This axle carries one side of a rover's suspension on its body. All positions are distances from the rover's centre plane.

Two 6004 bearings (20 x 42 x 12) sit with their outer faces at 157 and 192 mm, with a spacer between them. An M20 x 1 locknut closes the stack at 145. Inboard of the nut an encoder rotor of 17 mm bore needs a seat reaching in to 126. The housing's lip, 33 mm in bore, ends at 196, and a felt ring lies outside it.

From 202 to 240 the axle carries a crank and the suspension arm, both bored 20 mm, clamped endwise by a cap with one M8 screw. A 3 mm dowel, 13 mm off the axis, sets the crank's angle. The worst bending is 107 N m at the outer bearing; the arm rocks 20 degrees each way. Dusty and sometimes wet. Four a year.

Bending at the outer bearing sets the material. The 20 mm seat with a 12 mm bore has a section modulus of 684 mm³, so 107 N m makes 156 MPa. Tempered 420 yields at about 600 MPa and stands the weather. It is turned from bar already hardened, so nothing distorts afterwards.

A collar separates the two clamped stacks. Its inner face steps down to 26 mm, so it touches only the bearing's inner ring. Its 32 mm rim runs inside the housing's lip and the felt, and its outer face at 202 takes the crank and the dowel hole.

The outer seat is 19.98 mm for a sliding fit and ends at 239.5, half a millimetre short, so the cap presses on the arm and not on the axle. A relief groove lets the locknut run fully home. The 12 mm bore stops at 185 and only saves weight.

The model, in CadQuery:

```python
"""Rocker axle. z is the distance from the rover's centre plane. Its inner end is bored for lightness."""

from math import dist, radians, tan
import cadquery as cq

EDGE = 0.5  # lead-in chamfer
SLIP = 0.04  # half of this is taken off the outer seat's diameter, so that the crank and the arm slide on
PITCH = {3: 0.5, 4: 0.7, 5: 0.8, 6: 1.0, 8: 1.25, 10: 1.5}
ROCKER_Y = 226
FITTING_T = 32
ROCKER_RECESS = 2
RELIEF_DEEP, RELIEF_WIDE = 0.8, 2  # of a thread's relief groove, in pitches
AXLE_BEARING, AXLE_GAP = (20, 42, 12), 23  # 6004
CRANK_T = 8
CRANK_Y = ROCKER_Y - FITTING_T / 2 - CRANK_T
AXLE_DOWEL = (-13, 0)
AXLE_DOWEL_D = 3
AXLE_SEAT, AXLE_INNER_END, AXLE_BORE, AXLE_COLLAR, AXLE_SHOULDER, AXLE_TAIL_D, AXLE_THREAD_L = 192, 126, 12, 32, 26, 17, 8
AXLE_NUT_Y = AXLE_SEAT - 2 * AXLE_BEARING[2] - AXLE_GAP
AXLE_RELIEF = AXLE_NUT_Y + RELIEF_WIDE
AXLE_CAP_Y = ROCKER_Y + FITTING_T / 2 - ROCKER_RECESS
AXLE_BORE_TO, AXLE_TAP, AXLE_DOWEL_DEPTH = 185, 14, 6
AXLE_SCREW = 8


def profile(*points):
    """Half section of a round piece: (radius, z), or (radius, z, chamfer)."""
    corners = []
    for before, p, after in zip(points[-1:] + points[:-1], points, points[1:] + points[:1]):
        if len(p) == 2:
            corners.append(p)
        else:
            corners += [tuple(a + (b - a) * p[2] / dist(p[:2], q[:2]) for a, b in zip(p[:2], q[:2])) for q in (before, after)]
    return cq.Workplane("XZ").polyline(corners).close()


def drilled(d, depth, point=140):
    """A blind hole from z = 0 downward, with the drill's point."""
    return profile((0, 0), (d / 2, 0), (d / 2, -depth), (0, -depth - d / 2 / tan(radians(point / 2)))).revolve(360, (0, 0, 0), (0, 1, 0))


def tapped(m, depth):
    """A blind thread from z = 0 downward, drilled three pitches deeper."""
    core, bottom = (m - PITCH[m]) / 2, -depth - 3 * PITCH[m]
    return profile((0, 0), (m / 2, 0), (m / 2, -depth), (core, -depth), (core, bottom), (0, bottom - core * tan(radians(20)))).revolve(360, (0, 0, 0), (0, 1, 0))


r, end, thread = AXLE_BEARING[0] / 2, AXLE_CAP_Y - EDGE, AXLE_NUT_Y - AXLE_THREAD_L
seat, cone = r - SLIP / 4, AXLE_BORE / 2 * tan(radians(20))
result = (
    profile((AXLE_BORE / 2, AXLE_INNER_END, 1), (AXLE_TAIL_D / 2, AXLE_INNER_END, EDGE), (AXLE_TAIL_D / 2, thread), (r, thread, 0.7), (r, AXLE_NUT_Y), (r - RELIEF_DEEP, AXLE_NUT_Y),
            (r - RELIEF_DEEP, AXLE_RELIEF), (r, AXLE_RELIEF), (r, AXLE_SEAT), (AXLE_SHOULDER / 2, AXLE_SEAT), (AXLE_SHOULDER / 2, AXLE_SEAT + EDGE), (AXLE_COLLAR / 2, AXLE_SEAT + EDGE),
            (AXLE_COLLAR / 2, CRANK_Y, 0.3), (seat, CRANK_Y), (seat, end, EDGE), (0, end), (0, AXLE_BORE_TO + cone), (AXLE_BORE / 2, AXLE_BORE_TO))
    .revolve(360, (0, 0, 0), (0, 1, 0))
    .cut(tapped(AXLE_SCREW, AXLE_TAP).translate((0, 0, end)))
    .cut(drilled(AXLE_DOWEL_D, AXLE_DOWEL_DEPTH).translate((*AXLE_DOWEL, CRANK_Y)))
)
```
